A gear motor inside a titrator turns a valve above its housing. Design the link between them. Heights are in mm above the motor's mounting face.

- Motor: 6 mm shaft ending at 21, with a flat 2.5 from the axis from 9 upward. Its fixed boss ends at 6. Torque is at most 0.9 N m.
- A radial M4 x 20 flag screw sits at 13.3, 45° clockwise (from above) of the slot's offset. Its tip bears on the flat.
- A fixed post surrounds the link, with a 13 mm hole from 63.8 to 66.
- A drip cap with a bore of 10.1 to 10.3 rests at 70. A 7.5 x 1.5 O-ring at 74 grips it.
- Valve coupling: mouth at 82, slot 12.8 x 3.5 and 5 deep, centred 1.5 off the axis. It is lowered on by hand and must fit one way only.
- Acid, alkali and silver nitrate may drip on it.
- 1,500 a year.

The link is a slender stepped shaft, so it is turned from bar, with the blade milled afterwards. Stainless 304 is chosen because titrant can drip on it.

The lower end is a 14 mm hub with a 6.02 mm bore. Its 4 mm wall gives the M4 flag screw and a second M4 set screw enough thread, and both press on the motor shaft's flat. Above it the stem is 11 mm, which leaves 1 mm all round in the post's hole. It steps down to 10 mm at height 70, and the drip cap rests on that shoulder. A groove above holds the O-ring.

The top is a blade 3 mm thick, which enters the slot by 4 mm with 0.25 mm of air on each side. Its chamfered tip finds the slot when the valve is lowered. The blade stands 1.5 mm off centre, so it can't enter half a turn out. It is also the weakest section: 0.9 N m on about 9 x 3 mm gives 900 / (0.27 x 9 x 3²) = 41 MPa, which 304 carries easily.

The part in CadQuery (millimetres):

```python
"""Valve shaft. Its z = 0 is the hub's lower end, 7 mm above the motor's mounting face."""

import cadquery as cq

GLAND = (2, 1.15)
BLADE = (3, 6)
BLADE_Y = 1.5
BLADE_LEAD = 0.8
SHAFT = [(7, 0), (7, 18), (5.5, 18), (5.5, 63), (5, 63), (5, 78.2), (4.2, 79)]
CAP_RING_Z = 67
FLAG_Z = 6.3
HUB_SCREW_Z = 11.5
FLAG_AT = 45


def gland(root, z, width):
    """The room that an O-ring's groove takes from a shaft."""
    return (
        cq.Workplane("XY", origin=(0, 0, z - width / 2))
        .circle(root + 3)
        .circle(root)
        .extrude(width)
    )


top, half = SHAFT[-1][1], BLADE[0] / 2

shaft = (
    cq.Workplane("XZ")
    .polyline([(0, 0), *SHAFT, (0, top)])
    .close()
    .revolve(360, (0, 0, 0), (0, 1, 0))
)

bore = cq.Workplane("XY").circle(3.01).extrude(15)
shaft = shaft.cut(bore).cut(gland(SHAFT[-2][0] - GLAND[1], CAP_RING_Z, GLAND[0]))

blade_sides = (
    cq.Workplane("YZ", origin=(0, BLADE_Y, top))
    .polyline([(half - BLADE_LEAD, 0), (half, -BLADE_LEAD), (half, -BLADE[1]), (8, -BLADE[1]), (8, 0)])
    .close()
    .extrude(6, both=True)
    .mirror("XZ", (0, BLADE_Y, 0), union=True)
)
shaft = shaft.cut(blade_sides)

screw_holes = (
    cq.Workplane("YZ")
    .pushPoints([(0, FLAG_Z), (0, HUB_SCREW_Z)])
    .circle(2)
    .extrude(8)
    .rotate((0, 0, 0), (0, 0, 1), FLAG_AT)
)
shaft = shaft.cut(screw_holes)

result = shaft
```
